A camera dolly rolls on eight urethane-tyred wheels. Design the hub between tyre and bearings.
- Tyre: bonded on, 44 mm wide, bored to 88.1 mm.
- Bearings: two sealed 6001, 12 x 28 x 8 mm, their outer faces 44 mm apart. Between them the fixed axle is 15.5 mm thick.
- Load: up to 1.1 kN on one wheel. Speed: about 570 rpm.
- The dolly is lifted by hand, so weight counts.
- Rain and wet grass.
- 80 hubs a year.

This is a plain ring, turned from 6061 bar. In steel, eight such hubs would weigh about 15 kg; in aluminium they weigh about 5 kg. I leave the body solid, because hollowing the faces would cost two more cuts per hub.

The outside is 88 mm, which leaves 0.1 mm on the diameter for the adhesive. The width matches the tyre's 44 mm.

Each end has a bearing seat 8 mm deep, so the bearings finish flush with the hub. The seats are 27.98 mm, a press fit of 0.02 mm, since the outer rings turn with the wheel and would creep in a loose bore. Between them the bore narrows to 24 mm. That gives each outer ring a 2 mm shoulder to be pressed against and clears the axle by more than 4 mm all round. Chamfers of 0.5 mm lead the bearings in.

The part in CadQuery (millimetres):

```python
"""Wheel hub."""

import cadquery as cq

LEAD_IN = 0.5
TIGHT = 0.02
WHEEL_W = 44
HUB_D = 88
B6001 = (12, 28, 8)

hub = (
    cq.Workplane("XY")
    .cylinder(WHEEL_W, HUB_D / 2)
    .edges("%CIRCLE")
    .chamfer(1)
    .faces(">Z")
    .workplane()
    .hole(24)
)

# bearing seats
for end in (">Z", "<Z"):
    hub = hub.faces(end).workplane().hole(B6001[1] - TIGHT, B6001[2])

hub = (
    hub.faces("<Z or >Z")
    .edges(cq.selectors.RadiusNthSelector(0))
    .chamfer(LEAD_IN)
)

result = hub
```
